A door closer's plastic cover has two openings for the arm, one for each hand of door. This piece closes the one that isn't used.

- Opening: in a 2.5 mm ABS wall, U-shaped and open at the cover's rim. The round end has a 21 mm radius, centred 26.5 mm from the rim; the sides spread by 4° each towards the rim.
- Its edge has a V groove 1 mm deep at mid-thickness, starting 0.5 mm from each face.
- A turning shaft end, up to 16.5 mm in diameter, is centred on the same point and reaches up to 0.9 mm past the wall's inner face, end play included.
- The fitter pushes the piece in from the rim by hand, without tools. It must stay put and lie flush outside.
- Either opening, same piece. Colour to match the cover.
- 200,000 a year, -35 to +49 °C.

The sides of the opening already taper, so the blank can be a wedge. It follows the opening's outline with 0.04 mm of interference all round, slides in freely and tightens over the last stretch. A ridge round its edge, 1 mm high, fills the V groove and keeps it from falling in or out. It stops 0.1 mm short of the rim.

A full 2.5 mm plate would touch the shaft. So the inner face is hollowed by half its thickness, with a 38 mm wide recess that runs out at the rim. That leaves a 1.25 mm face and at least 0.3 mm of air over the shaft's end, with a thicker border, 2 to 4 mm wide, behind the ridge.

ABS, like the cover, gives the same colour and the same expansion, so the fit holds in heat and frost. It is injection moulded flat. The mould parts along the ridge, which therefore needs no slides, and the gate sits at the rim.

The model, in FreeCAD:

```python
"""Cover blank. Wedges into the opening that the arm doesn't use, on a door of either hand, and is hollowed for the pinion's end"""

from math import cos, radians, sin, tan
import FreeCAD as App
import Part
from FreeCAD import Vector

COVER_WALL = 2.5
CUTOUT, CUTOUT_DRAFT, VEE_DEPTH, VEE_LAND, BLANK_WALL, BLANK_RIM, BLANK_TIGHT = 42, 4, 1, 0.5, COVER_WALL / 2, 2, 0.04
AXIS_Y = -26.5


def arch(half, x, y, top, z):
    """A closed outline at height z, from the rim at y = 0 up to an arc."""
    points = [Vector(-x, y, z), Vector(-half, 0, z), Vector(half, 0, z), Vector(x, y, z)]
    edges = [Part.LineSegment(a, b).toShape() for a, b in zip(points, points[1:])]
    edges.append(Part.Arc(points[3], Vector(0, top, z), points[0]).toShape())
    return Part.Wire(edges)


def cutout(outside, inside, foot, tight=0):
    """The way for the arm's hub through a long wall, with a V groove round it. z runs into the wall, and y from the rim."""
    lean = radians(CUTOUT_DRAFT)
    sections = []
    for z, vee in ((outside, 0), (VEE_LAND, 0), (COVER_WALL / 2, VEE_DEPTH), (COVER_WALL - VEE_LAND, 0), (inside, 0)):
        r = CUTOUT / 2 + vee + tight
        x, y, half = r * cos(lean), r * sin(lean) - AXIS_Y, r / cos(lean) - AXIS_Y * tan(lean)
        sections.append(arch(half, x, y, r - AXIS_Y, z))
    # The foot is trimmed flat in one piece
    above_foot = Part.makeBox(2 * CUTOUT, 2 * CUTOUT, inside - outside + 2, Vector(-CUTOUT, foot, outside - 1))
    return Part.makeLoft(sections, True, True).common(above_foot)


pocket_r = CUTOUT / 2 - BLANK_RIM
pocket = Part.Face(arch(pocket_r, pocket_r, -AXIS_Y, pocket_r - AXIS_Y, BLANK_WALL)).extrude(Vector(0, 0, COVER_WALL))

result = cutout(0, COVER_WALL, 0.1, BLANK_TIGHT).cut(pocket)
Part.show(result)
```
